People near a clay target thrower must see where its arm will swing. This part marks the sweep. Datum: the middle of a fixed cross rod at the rear of the thrower's head; x to the side, y forward, z up.

- Arm: turns about an upright axis at y = 395 mm. Its tip sweeps a radius of 446 mm, with its underside at z = 73 mm.
- Cross rod: 9.5 mm across, 94 mm long, with 2 mm upright holes at x = ±37 mm. The head and a lever beside it take up x = −19 to 27 mm.
- Two stays, each ending in an eye with a 13.7 mm bore, at x = ±416, y = 608, z = 40 mm.
- It must give when someone walks into it, recover, and injure nobody.
- Bright colour, sun and rain.
- 2,000 a year.

Something that yields and recovers suggests a plastic tube, not a steel ring. I take orange HDPE, 12.7 mm across with a 1.5 mm wall, and with a UV stabiliser, as the sun would otherwise turn it brittle. Its 9.7 mm bore slips over the rod, its outside passes through the stays' eyes, and a split pin through tube and rod holds each end.

All the tube's bends have a radius of 380 mm, which strains its outside by only 6.35 / 380 = 1.7%, so it doesn't kink. The ends start at x = ±29 mm, clear of the head and the lever.

The rod lies inside the arm's circle, so the hoop cannot stay outside it all the way. In front its centreline is 484 mm from the arm's axis. At the sides it comes close to the 446 mm circle, and behind it passes inside. There it runs below the arm, with about 10 mm between them at the highest point. It shows the sweep in front and, to within a few millimetres, at the sides, but is no barrier. Behind, it falls short: at the rod the arm reaches 446 − 395 = 51 mm beyond the tube's centreline. So before it is made, the thrower needs a warning label at the rear of the head, saying that the arm swings wider than the hoop there.

The model, in FreeCAD:

```python
"""Hoop."""

import math

import FreeCAD as App
import Part
from FreeCAD import Vector

HOOP_D, HOOP_WALL, HOOP_BEND_R, HOOP_END = 12.7, 1.5, 380, 29
HOOP_CORNERS = [(230, 0, 0), (457, 271, 63), (441, 619, 42), (183, 879, 0)]  # right half: lifted by the stay, drooping in front
SPLIT_PIN_X = 37
SPLIT_PIN_HOLE = 2


def hoop_path():
    half = [(HOOP_END, 0, 0), *HOOP_CORNERS]
    points = [Vector(*p) for p in half + [(-x, y, z) for x, y, z in half[::-1]]]
    edges = []
    start = points[0]
    for before, corner, after in zip(points, points[1:], points[2:]):
        to_before = (before - corner).normalize()
        to_after = (after - corner).normalize()
        half_angle = to_before.getAngle(to_after) / 2
        setback = HOOP_BEND_R / math.tan(half_angle)
        bend_start = corner + to_before * setback
        bend_end = corner + to_after * setback
        # middle of the bend, on the bisector of the corner
        bend_mid = corner + (to_before + to_after).normalize() * (
            HOOP_BEND_R / math.sin(half_angle) - HOOP_BEND_R
        )
        edges.append(Part.LineSegment(start, bend_start).toShape())
        edges.append(Part.Arc(bend_start, bend_mid, bend_end).toShape())
        start = bend_end
    edges.append(Part.LineSegment(start, points[-1]).toShape())
    return Part.Wire(edges)


def sweep_circle(path, radius):
    circle = Part.makeCircle(radius)
    # facing +X, with the seam at the side, clear of the split pin holes
    circle.Placement = App.Placement(
        Vector(HOOP_END, 0, 0), App.Rotation(Vector(1, 1, 1), 120)
    )
    return path.makePipeShell([Part.Wire([circle])], True, False)


path = hoop_path()
hoop = sweep_circle(path, HOOP_D / 2).cut(sweep_circle(path, HOOP_D / 2 - HOOP_WALL))

split_pin_holes = [
    Part.makeCylinder(SPLIT_PIN_HOLE / 2, 2 * HOOP_D, Vector(x, 0, -HOOP_D))
    for x in (-SPLIT_PIN_X, SPLIT_PIN_X)
]

result = hoop.cut(split_pin_holes)
Part.show(result)
```
